This stud links a mower's floating shell to the coil spring that lets it give in a bump. Heights count from the spring's upper end. Above, a rubber socket snaps onto a 10 mm ball centred at 11 mm, and a rubber boot grips a 10 mm collar that must carry the boot's lip along when the shell is lifted. Below, the spring is right-handed, of 2 mm wire at 2.5 mm pitch, 6.1 mm inside, with open ends; 8 mm of its length is free for the joint. The joint takes a 70 N pull and 15 N sideways at the ball, and must not work loose. Rain and fertiliser; 12,000 a year.

Glue alone would be bent at every bump, so the spring's own coils serve as the nut. The shank has a thread of 2.5 mm pitch: two coils lie in its groove, and the wire's tip stops under the collar.

The root is 6.18 mm, 0.08 over the spring's bore. At these sizes the coils grip, and wrap tighter if the stud is turned back. But a wound spring's bore commonly strays by 0.1 mm or more, and in a wide one the stud would sit loose and could unscrew. So the fit alone does not meet the need: epoxy on the coil next to the collar must also lock the thread against turning, while the thread carries the load. The crest is 7.58 mm, so the coils cannot slip over it without opening by well over a millimetre. A 6 mm relief, 2.5 mm long, ends the thread below the collar. There 15 N × 13.5 mm gives only 10 MPa.

Everything is round about one axis, so the stud is turned from bar. Stainless 303 cuts freely and needs no coating.

The model, in build123d:

```python
"""Ball stud. Its ball and collar are those of DIN 71803, size 10; its shank screws into the collision spring up to the collar. The spring's upper end is at z = 38."""

import math
from build123d import *

PRESS = 0.08
STALK = (10.1, 9, 38)
BALL_Z = 49
BALL_D, STUD_SHANK, STUD_RELIEF = 10, 8, (6, 2.5)
STALK_WIRE, STALK_PITCH = 2, 2.5  # the collision spring has one pitch from end to end, so that its coils serve as a thread
STALK_START = STALK[1] + STALK_WIRE / 2
COIL_GROOVE = (1.2, 60, 0.7)  # the thread that the coils lie in: width of its root, angle, depth
STUD_ROOT = STALK[0] - 2 * STALK_WIRE + PRESS


def outline(points):
    """A face in the XY plane from corners (x, y, radius)."""
    corners, edges, ends = [Vector(p[0], p[1]) for p in points], [], []
    for i, corner in enumerate(corners):
        before, after = corners[i - 1] - corner, corners[(i + 1) % len(corners)] - corner
        half = math.radians(before.get_angle(after)) / 2
        back = min((points[i][2] if len(points[i]) > 2 else 0) / math.tan(half), 0.47 * before.length, 0.47 * after.length)
        ends.append((corner + before.normalized() * back, corner + after.normalized() * back))
        if back > 1e-3:
            edges.append(Edge.make_tangent_arc(ends[-1][0], -before, ends[-1][1]))
    edges += [Edge.make_line(a[1], b[0]) for a, b in zip(ends, ends[1:] + ends[:1])]
    return Face(Wire(edges))


def revolved(points, angle=360):
    """A round solid about z from corners (r, z, radius)."""
    return Solid.revolve(Plane.XZ * outline(points), angle, Axis.Z)


def polar(r, angle):
    return r * math.cos(math.radians(angle)), r * math.sin(math.radians(angle))


def coil_groove(root, way, low, top):
    """The whole turns of the collision spring's thread that reach from low to top. From its root diameter it opens outward (1) or inward (-1)."""
    (wide, angle, _), r, high = COIL_GROOVE, root / 2, STALK_WIRE / 2
    mouth = wide / 2 + high * math.tan(math.radians(angle / 2))
    section = Plane.XZ * outline(((r, -wide / 2), (r + way * high, -mouth), (r + way * high, mouth), (r, wide / 2)))
    turn = Solid.sweep(section, Edge.make_helix(STALK_PITCH, STALK_PITCH, r), is_frenet=True)
    return [Pos(0, 0, STALK_START + k * STALK_PITCH) * turn for k in range(math.floor((low - STALK_START) / STALK_PITCH), math.ceil((top - STALK_START) / STALK_PITCH))]


STUD_END, STUD_CREST, BALL_FLANK = STALK[2] - STUD_SHANK, STUD_ROOT + 2 * COIL_GROOVE[2], polar(BALL_D / 2, -45)
STUD_TIP = ((STUD_ROOT / 2 - 0.4, STUD_END), (STUD_CREST / 2, STUD_END + 0.8))
STUD_NECK = ((BALL_D / 2, STALK[2] + 2.2), (3, STALK[2] + 2.8), (BALL_FLANK[0] - 1, BALL_Z + BALL_FLANK[1] - 1), (BALL_FLANK[0], BALL_Z + BALL_FLANK[1]))

collar, r, relief = STALK[2], STUD_RELIEF[0] / 2, STALK[2] - STUD_RELIEF[1]
with BuildPart() as stud:
    add(revolved(((0, STUD_END), *STUD_TIP, (STUD_CREST / 2, relief), (0, relief))))
    for turn in coil_groove(STUD_ROOT, 1, STUD_END - STALK_WIRE / 2, relief + STALK_WIRE / 2):
        add(turn, mode=Mode.SUBTRACT)
    with BuildSketch(Plane.XZ):
        with BuildLine():
            side = Polyline((0, BALL_Z + BALL_D / 2), (0, relief), (r, relief), (r, collar), (BALL_D / 2, collar), *STUD_NECK)
            ThreePointArc(STUD_NECK[-1], (BALL_D / 2, BALL_Z), side @ 0)
        make_face()
    revolve(axis=Axis.Z)

result = stud.part
```
